- Covers the electronics at the end of a robot joint. Two per robot, 200 a year.
- Datum: the point where the joint's axis meets the housing's rim. The rim is a plane tilted by 16°; the housing is 154 mm across with a 5 mm wall.
- The rim carries a 3 mm foam gasket, to be squeezed by a third.
- Three steel posts with M4 threads stand on a 60 mm radius, 120° apart, one of them on the rim's low side. Their ends lie 26.5 mm above the datum.
- Cables beneath rise to 11 mm above the datum, within 50 mm of the axis.
- A conduit passes outside: stay within 48 mm above the datum.
- Welding spatter, dust, and pushes by hand. Service staff remove it from outside.

A push must go into the steel posts, and the rim must only press foam. The cap therefore has three bosses that stand on the posts, and its slanted edge stops 2 mm from the rim, which squeezes the gasket to two thirds.

PC-ABS is tough, and moulding forms dome, bosses and screw pockets in one piece. The wall is 2.5 mm, and outside, bosses and pockets have 1° of draft. The top lies 43 mm above the datum, with its edge rounded by 10 mm, clear of the conduit.

Each M4 button head sits in a pocket on 5 mm of plastic, so a 12 mm screw enters its post by 7 mm. The holes are 4.7 mm, which leaves play for the posts' positions.

A bead along the edge stands out 1.5 mm and is 3.5 mm high. It stiffens the open rim between the screws and overhangs the joint.

The model, in build123d:

```python
"""Shoulder cap."""

from dataclasses import dataclass
from math import cos, radians, sin, tan
from build123d import *

CLEARANCE = {3: 3.4, 4: 4.5, 5: 5.5, 6: 6.6, 8: 9, 10: 11, 12: 13.5}
BUTTON_HEAD = {3: 5.7, 4: 7.6, 5: 9.5, 6: 10.5}  # ISO 7380
SEAT_TIGHT = 0.02


@dataclass(frozen=True)
class Socket:
    """The mouth of a link: it takes an output flange or a tube, held by radial countersunk screws under a rubber band."""
    outer: float
    bore: float
    depth: float
    m: int
    count: int
    screw_l: int
    screw_at: float  # from the mouth
    band: float  # width
    key: float = 0  # one screw stands this many degrees out of step, so that the link goes on in one position only

    @property
    def seat_d(self):
        return self.outer - 1


LARGE_SOCKET = Socket(outer=153, bore=139, depth=24.5, m=6, count=8, screw_l=16, screw_at=8, band=15.5, key=6)
SEAM_GAP = 0.5  # between a reducer's flange and the mouth that turns against it


@dataclass(frozen=True)
class Board:
    name: str
    d: float
    hole: float
    post_r: float
    post_angles: tuple  # the first post centres the board, and the second clocks it
    post_l: int
    cap_m: int
    cap_notch: float  # its width: the cap's posts pass the board without touching it
    notch_x: float
    notch_w: float
    motor_ring: float  # outer diameters of the two encoder rings
    output_ring: float
    plugs: tuple  # for the harness through the branch and through the shaft, the motor and the brake
    pegs: tuple  # of those plugs: x, y, diameter
    wire: float  # of the harness
    motor_leads: int  # to a phase
    clip_post: tuple  # radius, angle
    level_plugs: tuple = ()  # where the first three lie flat: the way that each faces, its reach and the height of its wires
    outlet: tuple = ()  # the fused socket from which the elbow feeds the wrist
    signal_outlet: tuple = ()  # and the socket of its CAN pair and brake line


LARGE_BOARD = Board("Large", d=104, hole=30, post_r=46, post_angles=(193, 47, 313), post_l=25, cap_m=4, cap_notch=10, notch_x=42, notch_w=26, motor_ring=54, output_ring=42,
                    plugs=((34, -20), (0, -42), (-21, 36.4), (32, 5)), pegs=((27.2, -22.2, 1.8), (-5.3, -37.2, 1.8), (-30.5, 36.4, 1.8)), wire=3.5, motor_leads=2,
                    clip_post=(31, 291), outlet=(-17, -41), signal_outlet=(14, -39))
BOARD_T = 1.6
CAP_POST_ANGLES = (60, 180, 300)
READ_HEAD = (5, 6, 1.6)  # radial, along the track, thick
READ_GAP = 0.4
RING_T = 3
BEARING_W = 7
REAR_PROUD = 1  # the rear bearing floats, and stands this far out of its seat
FRONT_LIP = 4  # the front flange's rim, screwed to the circular spline
FRONT_CLEAR = (0.2, 0.5)  # round that rim and behind it: only the reducer's flange bears on the housing
SKIRT = (1.5, 1.5)  # it centres the front flange on a step of the circular spline: the step's depth, and the skirt's length
SNAP_PLAY = 0.1
SNAP_GROOVE = (0.6, 0.5)  # deep, in a bore and on a shaft
SHIM = (0.5, 2)  # under each encoder ring: the usual thickness, and the width
HUB_WALL = 2.75
SHAFT_STOP = 1


@dataclass(frozen=True)
class Drive:
    """One size of joint drive. z runs from the housing's end face toward the cap; the output lies below 0."""
    name: str
    socket: Socket
    board: Board
    # strain wave reducer with its crossed roller bearing
    size: int
    case_d: float
    case_l: float
    flange_d: float
    flange_t: float
    bolts: tuple  # circle, count, thread, length
    nose_d: float
    nose: float
    output_d: float
    output_bolts: tuple
    teeth_w: float
    front_bolts: tuple
    # motor
    stator_d: float
    stack: float
    winding_l: float
    gap_d: float
    rotor_bore: float
    stack_rim: float
    # shafts
    journal: float
    bearing_d: float
    washer: tuple  # wave spring behind the rear bearing: bore, thickness, working height
    snap: tuple  # rings that hold the front bearing: thickness, width
    seal: tuple  # outside, width
    inner_seal: tuple
    shaft_bore: float
    tube: tuple  # outside, wall
    bush: tuple  # outside, length
    # brake
    brake_d: float
    brake_t: float
    brake_bolts: tuple
    brake_grip: float
    rear_lip: float
    lead_hole: float
    lead_d: float
    ring_d: float  # seam ring

    pitch_d = property(lambda s: s.size * 2.54)
    seat_d = property(lambda s: s.bearing_d - SEAT_TIGHT)
    disc_t = property(lambda s: s.flange_t + SEAM_GAP + s.socket.depth - s.nose)
    bore_l = property(lambda s: s.case_l + FRONT_LIP + FRONT_CLEAR[1])
    step_d = property(lambda s: s.case_d - 2 * SKIRT[0])
    front_z = property(lambda s: s.case_l + s.seal[1] + 1 + s.snap[0])
    winding_z = property(lambda s: s.front_z + BEARING_W + 1)
    stack_z = property(lambda s: s.winding_z + (s.winding_l - s.stack) / 2)
    rear_z = property(lambda s: s.winding_z + s.winding_l + 2)
    rear_bearing_z = property(lambda s: s.rear_z - REAR_PROUD)
    washer_z = property(lambda s: s.rear_bearing_z + BEARING_W)
    lead_z = property(lambda s: (s.stack_z + s.stack + s.rear_z) / 2)
    deck_z = property(lambda s: s.rear_z + BEARING_W + s.rear_lip)
    board_z = property(lambda s: s.deck_z + s.board.post_l)
    tail_z = property(lambda s: s.board_z - READ_HEAD[2] - READ_GAP)
    output_ring_z = property(lambda s: s.board_z + BOARD_T + READ_HEAD[2] + READ_GAP)
    ring_seat = property(lambda s: (s.tube[0] - 1, s.output_ring_z - SHIM[0]))  # on the output shaft: its diameter, and its shoulder
    hub_top = property(lambda s: s.tail_z - RING_T - SHIM[0])
    tube_top = property(lambda s: s.output_ring_z + RING_T + 1)
    wave_z = property(lambda s: s.case_l - s.teeth_w)
    end_d = property(lambda s: s.journal - 0.5)  # both ends of the rotor shaft
    flats = property(lambda s: s.journal - 2)
    hub_d = property(lambda s: s.end_d + 2 * HUB_WALL)
    groove_w = property(lambda s: s.snap[0] + SNAP_PLAY)
    bore_groove = property(lambda s: (s.bearing_d + 2 * SNAP_GROOVE[0], s.front_z + BEARING_W))  # its floor's diameter, and its lower wall
    shaft_groove = property(lambda s: (s.journal - 2 * SNAP_GROOVE[1], s.front_z - s.groove_w))
    tube_foot = property(lambda s: SHAFT_STOP - s.nose - s.disc_t)


LARGE = Drive("Large", LARGE_SOCKET, LARGE_BOARD,
              size=32, case_d=112, case_l=26, flange_d=142, flange_t=14, bolts=(127, 12, 6, 20), nose_d=112, nose=29, output_d=94, output_bolts=(72, 8, 8, 20), teeth_w=14, front_bolts=(100, 6, 4, 12),
              stator_d=85, stack=23, winding_l=34, gap_d=63, rotor_bore=51, stack_rim=2.2,
              journal=40, bearing_d=52, washer=(45, 0.6, 2.4), snap=(1.5, 2.3), seal=(50, 5), inner_seal=(40, 7), shaft_bore=30, tube=(28, 2), bush=(32, 15),
              brake_d=78, brake_t=18, brake_bolts=(69, 3, 4, 16), brake_grip=10, rear_lip=4, lead_hole=7, lead_d=2.1, ring_d=154)


@dataclass(frozen=True)
class Housing:
    """A T-shaped joint housing with its cap. z runs from its end face toward the cap, and the branch points along +x."""
    name: str
    drive: Drive
    branch: Socket
    d: float
    wall: float
    axis_z: float  # where the branch's axis crosses
    branch_l: float
    rim_z: float  # middle of the slanted rim
    slant: float
    top_z: float  # of the cap
    cap_round: float
    cap_post: tuple  # radius, length from the deck
    barrel_wall: float  # round the stator
    clip: tuple  # the harness clip: its bore, and its post's length


SHOULDER = Housing("Shoulder", LARGE, LARGE_SOCKET, d=154, wall=5, axis_z=90, branch_l=92.5, rim_z=147, slant=16, top_z=190, cap_round=10, cap_post=(60, 85), barrel_wall=7, clip=(10, 30))
CAP_WALL, CAP_DRAFT = 2.5, 1
BEAD = (1.5, 3.5)  # how far the cap's bead stands out, and its height
GASKET_GAP = 2
CAP_GRIP = 5
UP = (Align.CENTER, Align.CENTER, Align.MIN)


def drill(places, d, depth):
    with Locations(*places), Locations((0, 0, -depth)):
        Cylinder(d / 2, depth + 0.2, align=UP, mode=Mode.SUBTRACT)


def rim_plane(h):
    a = radians(h.slant)
    return Plane((0, 0, h.rim_z), x_dir=(cos(a), 0, sin(a)), z_dir=(-sin(a), 0, cos(a)))


def polar(r, angle, z=0):
    return Pos(r * cos(radians(angle)), r * sin(radians(angle)), z)


def cap_places(h, z):
    return [polar(h.cap_post[0], angle, z) for angle in CAP_POST_ANGLES]


def cap_post_top(h):
    return h.drive.deck_z + h.cap_post[1]


def drafted_post(r, low, high, narrows=1):
    """A round of radius r at its lower end, with the mould's draft; it narrows upward, or widens for -1."""
    with BuildPart() as post, Locations((0, 0, low)):
        Cone(r, r - narrows * (high - low) * tan(radians(CAP_DRAFT)), high - low, align=UP)
    return post.part


def cap_low(h):
    return h.rim_z - (h.d / 2 + BEAD[0]) * tan(radians(h.slant))


def cap_dome(h, inset=0):
    with BuildPart() as dome:
        add(drafted_post(h.d / 2 - inset, cap_low(h), h.top_z - inset))
        fillet(dome.faces().sort_by(Axis.Z)[-1].edges(), h.cap_round - inset)
    return dome.part


def cap_pockets(h):
    """The screws' heads lie at the bottom of these."""
    return [place * drafted_post(BUTTON_HEAD[h.drive.board.cap_m] / 2 + 0.3, cap_post_top(h) + CAP_GRIP, h.top_z + 1, -1) for place in cap_places(h, 0)]


h = SHOULDER

m, seat = h.drive.board.cap_m, rim_plane(h).offset(GASKET_GAP)
with BuildPart() as shell:
    add(drafted_post(h.d / 2 + BEAD[0], cap_low(h), h.top_z))
    split(bisect_by=seat.offset(BEAD[1]), keep=Keep.BOTTOM)
    add(cap_dome(h))
    add(cap_dome(h, CAP_WALL), mode=Mode.SUBTRACT)
    split(bisect_by=seat, keep=Keep.TOP)
    add([place * drafted_post(BUTTON_HEAD[m] / 2 + 1.8, cap_post_top(h), h.top_z - 1.5, -1) for place in cap_places(h, 0)])
    add(cap_pockets(h), mode=Mode.SUBTRACT)
    drill(cap_places(h, h.top_z), CLEARANCE[m] + 0.2, h.top_z - cap_post_top(h))

result = shell.part
```
